A lathe turret is filled with gear oil through a hole in the side of its housing, and this part closes that hole. Measured inward from the housing's wall, there is a round recess 48 mm in diameter and 7 mm deep, then an M36 x 1.5 thread that runs on for 16 mm. The recess floor holds a 36 x 2 O-ring in a groove 36 to 41 mm in diameter and 1.6 mm deep. Nothing may stand out from the wall, where chips and coolant fly. The oil is not under pressure, and a fitter opens the hole at each oil change. 500 are needed a year.

A plain turned plug in C45 is enough, since it carries only its own tightening; it is blackened against the coolant.

The head is 47 mm in diameter and 6 mm thick. In a recess 7 mm deep it ends 1 mm below the wall. Its flat underside covers the 41 mm groove and lands on metal outside it, so the O-ring's squeeze is set by the groove and not by the fitter's arm.

The threaded shank is 13 mm long. Its last 3 mm under the head are relieved to 33.7 mm, so the threading tool can run out and the head can seat fully; 10 mm of thread remain. A hexagon would have to stand proud or be sunk deep, so two 5 mm holes, 36 mm apart and 3.5 mm deep, take a pin spanner.

The part in FreeCAD (millimetres):

```python
"""Side plug. Z = 0 is the inner end of the shank and Z points outward; the housing's wall is at Z = 20."""

import math

import FreeCAD as App
import Part
from FreeCAD import Vector

EDGE = 0.5


def polar(r, angle):
    return r * math.cos(math.radians(angle)), r * math.sin(math.radians(angle))


def top(points, z=0):
    """Mouths of holes in a face that looks toward +Z."""
    return [Vector(x, y, z) for x, y in points]


PLUG_D = 47
PLUG_HEAD = 6
PLUG_L = 19
PLUG_THREAD = 36
PLUG_PINS = [polar(18, a) for a in (20, 200)]
PLUG_RELIEF = 33.7, 10, PLUG_L - PLUG_HEAD
SPANNER_HOLES = top(PLUG_PINS, PLUG_L), 5, 3.5


def drilled(shape, mouths, d, depth, point=140):
    tip = d / 2 / math.tan(math.radians(point / 2))
    drill = Part.makeCylinder(d / 2, depth, Vector(0, 0, -depth)).fuse(
        Part.makeCone(0, d / 2, tip, Vector(0, 0, -depth - tip)))
    return shape.cut([drill.translated(mouth) for mouth in mouths])


root, start, end = PLUG_RELIEF

thread = Part.makeCylinder(PLUG_THREAD / 2, start)
thread = thread.makeChamfer(EDGE, [e for e in thread.Edges if abs(e.CenterOfMass.z) < 1e-6])

relief = Part.makeCylinder(root / 2, end - start, Vector(0, 0, start))

head = Part.makeCylinder(PLUG_D / 2, PLUG_HEAD, Vector(0, 0, PLUG_L - PLUG_HEAD))
head = head.makeChamfer(EDGE, [e for e in head.Edges if isinstance(e.Curve, Part.Circle)])

part = thread.multiFuse([relief, head]).removeSplitter()
part = drilled(part, *SPANNER_HOLES, 118)

result = part
Part.show(result)
```
